Bottom plate of a shelf-scanning robot's chassis. It carries the battery and the charging contacts. Datum: midway between the drive wheels, x forward, y left, in mm.
- Side walls: inner faces at y ±93. Their flanges lie on the plate from y ±66 outward, with M5 clearance holes at x -270, -120, 45, 166 and y ±76, screwed from above.
- Two battery runners, 310 long: M4 screws at x -260.5 and -10.5, y ±45.
- Battery stop: M4 screws at x 46, y ±30.
- Battery keying pin, 6 diameter, at (-280, 20).
- Contact insulators at x 164: bosses of 7.6 at y ±16 and ±44, and of 11.6 at y ±30. They meet from both sides and suit a plate 4 thick.
- Room: x -300 to 200.
- Load: 19 kg battery, tripled over sills. Dry indoor use.
- 100 a year.

The plate has to hold 560 N of battery between two walls and place its neighbours accurately. A flat laser-cut sheet does both without tooling. I use 5052-H32 aluminium, 482 × 186 mm with 8 mm corners.

The insulators ask for 4 mm, and strength allows it. Each runner puts 280 N on the plate 31 mm inside the wall screws. Over the runner's 310 mm length that is 280 × 31/827 = 10 MPa. The 4 mm also gives an M4 thread more than five turns, so the runners and the battery stop screw straight into the plate.

The walls are screwed from above, where a loose nut underneath would be awkward to hold. Eight 6.4 mm holes therefore take pressed-in M5 nuts. The contact holes are 8 and 12 mm, which leaves the insulator bosses 0.2 mm all round. The keying pin gets a 6 mm hole, reamed for a press fit.

CAD program (build123d, mm):

```python
"""Floor. The origin is midway between the drive wheels, on the ground; z is up."""

from build123d import *

SIDES = (1, -1)  # left, right
CLINCH = {3: (4.2, 6.3, 1.5), 4: (5.4, 7.9, 2), 5: (6.4, 8.7, 2), 6: (8.7, 11, 4)}  # clinch nuts: hole, body, height
PLATE = 4
FLOOR_Z = 44
WALL_Y = 93
WALL_REAR = -300
FLOOR_FRONT = 182
FLOOR_SCREWS = [(x, s * 76) for x in (-270, -120, 45, 166) for s in SIDES]
BATTERY = (321, 176, 225)
RUNNER_Y = 45
RUNNER_SCREW_X = (-125, 125)
BATTERY_GAP = 4
BATTERY_X = WALL_REAR + BATTERY_GAP + BATTERY[0] / 2
BATTERY_STOP_X = BATTERY_X + BATTERY[0] / 2
BATTERY_KEY = (-280, 20)
CONTACT_X = 164
CONTACT_Y = 30
CONTACT_PITCH = 28
CONTACT_HOLE = 8
TERMINAL_HOLE = 12


def holes(spots, d):
    """Round holes in the open sketch."""
    with Locations(*spots):
        Circle(d / 2, mode=Mode.SUBTRACT)


RUNNER_SCREWS = [(BATTERY_X + x, s * RUNNER_Y) for s in SIDES for x in RUNNER_SCREW_X]
BATTERY_STOP_SCREWS = [(BATTERY_STOP_X + 21, s * 30) for s in SIDES]
TERMINALS = [(CONTACT_X, s * CONTACT_Y) for s in SIDES]
CONTACT_SCREWS = [(x, y + s * CONTACT_PITCH / 2) for x, y in TERMINALS for s in SIDES]

with BuildPart() as floor:
    with BuildSketch(Plane.XY.offset(FLOOR_Z)):
        with Locations(((WALL_REAR + FLOOR_FRONT) / 2, 0)):
            RectangleRounded(FLOOR_FRONT - WALL_REAR, 2 * WALL_Y, 8)
        holes(FLOOR_SCREWS, CLINCH[5][0])
        holes(RUNNER_SCREWS + BATTERY_STOP_SCREWS, 4)
        holes(CONTACT_SCREWS, CONTACT_HOLE)
        holes(TERMINALS, TERMINAL_HOLE)
        holes([BATTERY_KEY], 6)
    extrude(amount=PLATE)

result = floor.part
```
